Requirements for the nut that clamps a thrust bearing's inner ring on a ball screw:
- Shaft: M10 x 1 thread, 10 mm long, ending at the bearing. An 8 mm journal lies in front.
- Inner ring: 10 bore, 19 outside. The bearing's seal lies 0.3 mm behind the ring's face.
- Round the nut is a fixed ring with a 26 mm bore, so a wrench can reach it only from the front.
- Tightening torque 6 Nm. It must face the bearing squarely and must not work loose under reversing loads at up to 3,000 rpm.
- Axial load 2 kN, and 9 kN when the carriage hits a stop.
- It has to come off for a bearing change, with the shaft's thread unharmed.
- 1,500 a year.

Locking without marking the shaft suggests a nut that clamps on its own thread. It is turned in C45, and its bearing face is ground.

A diameter of 22 mm leaves 2 mm to the fixed ring. Four slots, 4 mm wide and 1.5 mm deep, take a socket from the front. A 1 mm saw cut, 3 mm behind the front face, runs through the thread and leaves the front lip on a bridge at the rim. Four M2 screws draw the lip toward the body, so the two grip opposite flanks. Loosened, they let the nut turn freely.

The body behind the cut has 5 mm of thread. At 9 kN its shear is about 9,000 / (π x 9.35 x 5 x 0.5) = 123 MPa, which C45 carries. The screws' 4.4 mm counterbores on a 16 mm circle leave 0.8 mm to the rim and to the thread. At the front face the chamfers cut this to 0.2 mm at the rim and 0.5 mm at the thread; the 0.2 mm edge is the tightest spot.

CAD program (OpenSCAD, mm):

```openscad
// Lock nut.

$fn = 96;

EDGE = 0.3;  // broken edges and the mouths of holes
CLEARANCE = 2.4;  // ISO 273, medium
FIXED_BORE = 10;
LOCK_NUT_D = 22;
LOCK_NUT_T = 9;
LOCK_NUT_CHAMFER = 0.6;
LOCK_SLOT_W = 4;
LOCK_SLOT_DEPTH = 1.5;
LOCK_SLOT_R = 1.1;  // the cutter's corner
JAM_SCREW = 2;
JAM_CIRCLE = 16;
INDEX_HOLE_D = 1.2;
INDEX_CIRCLE = 14;
JAM_SEAT_D = 4.4;  // DIN 974-1, for ISO 4762 M2
JAM_LIP = 3;
JAM_SLIT = 1;
JAM_BRIDGE_Y = 8.5;
SIDES = [-1, 1];
eps = 0.01;

// A round hole down from z = 0.
module hole(d, depth) {
    translate([0, 0, -depth])
        cylinder(d = d, h = depth + eps);
}

// A bore with a lead-in; the mouth is at z = 0.
module seat(d, depth, lead) {
    rotate_extrude()
        polygon([
            [0, eps],
            [d / 2 + lead + eps, eps],
            [d / 2, -lead],
            [d / 2, -depth],
            [0, -depth]
        ]);
}

module wrench_slots() {
    for (k = [0:3])
        rotate(90 * k)
            translate([LOCK_NUT_D / 2 + LOCK_SLOT_DEPTH, 0])
                offset(r = LOCK_SLOT_R)
                    square([4 * LOCK_SLOT_DEPTH - 2 * LOCK_SLOT_R,
                            LOCK_SLOT_W - 2 * LOCK_SLOT_R], center = true);
}

module blank() {
    r = LOCK_NUT_D / 2;
    rotate_extrude()
        polygon([
            [0, -LOCK_NUT_T],
            [r, -LOCK_NUT_T],
            [r, -LOCK_NUT_CHAMFER],
            [r - LOCK_NUT_CHAMFER, 0],
            [0, 0]
        ]);
}

difference() {
    blank();

    seat(FIXED_BORE, LOCK_NUT_T + eps, EDGE);

    // jam slit, open on all sides but the bridge
    translate([-LOCK_NUT_D, JAM_BRIDGE_Y - LOCK_NUT_D, -JAM_LIP - JAM_SLIT])
        cube([2 * LOCK_NUT_D, LOCK_NUT_D, JAM_SLIT]);

    translate([0, 0, -LOCK_NUT_T - eps])
        linear_extrude(LOCK_NUT_T + 2 * eps)
            wrench_slots();

    // jam screws: head seat, clearance in the lip, thread below
    for (k = [0:3])
        rotate(45 + 90 * k)
            translate([JAM_CIRCLE / 2, 0, 0]) {
                hole(JAM_SEAT_D, JAM_SCREW);
                hole(CLEARANCE, JAM_LIP + eps);
                hole(JAM_SCREW, LOCK_NUT_T + eps);
            }

    // index holes, through the lip into the slit
    for (side = SIDES)
        translate([0, side * INDEX_CIRCLE / 2, 0])
            hole(INDEX_HOLE_D, JAM_LIP + eps);
}
```
